- Carries a toy car's wheel axle under the circuit board that serves as its chassis. Each axle has two, 22.4 mm apart.
- **Axle (datum: its axis):** 2 mm hardened steel, nickel plated, up to 109 rpm, unlubricated.
- **Along the axle:** at the outer place, a collar and the wheel's hub leave 7.4 mm between their faces. The axle needs some end play there.
- **Board:** underside 8.7 mm above the datum, 1.6 mm thick. A routed socket, 4.3 mm along the car and 3.3 mm along the axle, with corners of 0.6 mm radius, goes through it straight above. The top is open to a screwdriver.
- **Worst load:** 50 N on one wheel, 10.6 mm outside the outer place. This presses up with 74 N there and pulls down with 24 N at the inner place.
- **Floor:** 13.5 mm below the datum.
- 80,000 a year.

Acetal runs dry on steel, and a mould makes bearing and bracket in one piece.

The tube is 7 mm long, which leaves 0.4 mm of end play in the 7.4 mm gap. Its 2.2 mm bore gives the axle 0.2 mm of play, so two separately placed bearings do not pinch it. Both ends have lead-ins. The wall is 1.4 mm.

A pillar rises 8.7 mm to the board. On it, a key of 4.2 × 3.2 mm fills the socket with 0.1 mm of play, and so sets both place and direction. The key is 1.3 mm high and stays below the board's top. A 2.2 × 8 mm washer-head screw therefore clamps the board against the pillar's shoulder. Its full thread bites over about 5.6 mm, against a pull of 24 N.

The screw's pilot hole opens into the top of the bore, which takes a little bearing area. The 74 N load, spread evenly, then gives about 7 MPa, which is modest for acetal.

The model, in CadQuery:

```python
"""Sleeve. The axle runs along y. The key places and clocks the sleeve in the board, and the screw draws the pillar's shoulder up to it."""

import math
import cadquery as cq

DRAFT = 0.6  # of moulded walls
LEAD_IN = 0.3
AXLE_DROP = 8.7  # under the board
SLEEVE_D, SLEEVE_L, SLEEVE_BORE, SLEEVE_PILOT = 5, 7, 2.2, 1.75
PILLAR_L, PILLAR_W, PILLAR_CORNER = 4.8, 5.8, 0.8  # from the sleeve up to the board
KEY_L, KEY_W, KEY_H, KEY_CORNER = 4.2, 3.2, 1.3, 0.6  # on the pillar; it ends in the board, under the screw's washer


def slope(degrees):
    return math.tan(math.radians(degrees))


def sleeve_bore():
    """Along y, with a lead-in at both ends."""
    r, mouth, end = SLEEVE_BORE / 2, (SLEEVE_BORE + LEAD_IN) / 2, SLEEVE_L / 2
    return (
        cq.Workplane("XY")
        .polyline([(0, -end), (mouth, -end), (r, LEAD_IN - end), (r, end - LEAD_IN), (mouth, end), (0, end)])
        .close()
        .revolve(360, (0, 0), (0, 1))
    )


def corner_order(edge):
    """By the height of the middle, then by diagonal."""
    middle = edge.positionAt(0.5)
    return round(middle.z, 6), -middle.x * middle.y


bore = sleeve_bore()
top, pilot = AXLE_DROP + KEY_H, SLEEVE_PILOT / 2

# two opposite corners of the pillar are rounded
pillar = (
    cq.Workplane("XY")
    .rect(PILLAR_L, PILLAR_W)
    .extrude(AXLE_DROP, taper=DRAFT)
    .edges("not(<Z or >Z)")
    .sort(corner_order)[:2]
    .fillet(PILLAR_CORNER)
)
barrel = cq.Workplane("XZ").circle(SLEEVE_D / 2).extrude(SLEEVE_L / 2, both=True)
key = (
    cq.Workplane("XY", origin=(0, 0, AXLE_DROP))
    .rect(KEY_L, KEY_W)
    .extrude(KEY_H)
    .edges("|Z")
    .fillet(KEY_CORNER)
    .faces(">Z")
    .edges()
    .chamfer(LEAD_IN)
)
pilot_hole = (  # the screw's pilot hole, with draft and a lead-in
    cq.Workplane("XZ")
    .polyline([(0, 0), (pilot - slope(DRAFT) * top, 0), (pilot, top - LEAD_IN), (pilot + LEAD_IN / 2, top), (0, top)])
    .close()
    .revolve(360, (0, 0), (0, 1))
)

result = pillar.union(barrel).union(key).cut(bore).cut(pilot_hole)
```
